The skids of a small drone are aluminium tubes with open ends. Close them. The cap keeps grit and grass out, covers the sharp edge, and takes the knock when the drone slides into a kerb or touches down nose first.

Tube: 15.875 mm outside, 0.6 mm wall, cut square. The cap should not be wider than the tube or stand out more than 20 mm. There is 100 mm of free tube behind the opening.

It must stay in place through vibration and be light, since it sits far from the centre. Sunlight and ozone, dry weather, 80 a year.

Something soft that can live in sunlight points to EPDM rubber, pressed in a small mould. The cap starts flush with the tube at 15.875 mm and tapers over 13 mm to a 12 mm tip with a 1 mm round, so it slides off an obstacle.

A plug, 9 mm long, goes into the tube. It is 14.5 mm across, which leaves 0.08 mm all round for adhesive, and its end is tapered so that it starts easily. The shoulder between plug and cap covers the cut edge.

The inside is hollow to save weight and let the tip give. The hollow narrows from 9.6 to 7.6 mm, so the mould's core pulls out, and it stops 3.5 mm short of the tip, where the knocks land. The plug keeps a wall of about 2.5 mm.

The model, in build123d:

```python
"""Skid cap."""

from build123d import *

SKID_D = 15.875
SKID_WALL = 0.6
CAP_L, CAP_TIP, CAP_PLUG = 13, 12, 9
CAP_HOLLOW, CAP_END = (9.6, 7.6), 3.5

plug = SKID_D / 2 - SKID_WALL - 0.08  # room for the adhesive
with BuildPart() as cap:
    with BuildSketch(Plane.XZ) as profile:
        Polygon((0, CAP_L), (CAP_TIP / 2, CAP_L), (SKID_D / 2, 0), (plug, 0), (plug, 1.5 - CAP_PLUG), (plug - 0.8, -CAP_PLUG), (CAP_HOLLOW[0] / 2, -CAP_PLUG), (CAP_HOLLOW[1] / 2, CAP_L - CAP_END), (0, CAP_L - CAP_END), align=None)
        fillet(profile.vertices().group_by(Axis.Y)[-1].sort_by(Axis.X)[-1], 1)
    revolve(axis=Axis.Z)

result = cap.part
```
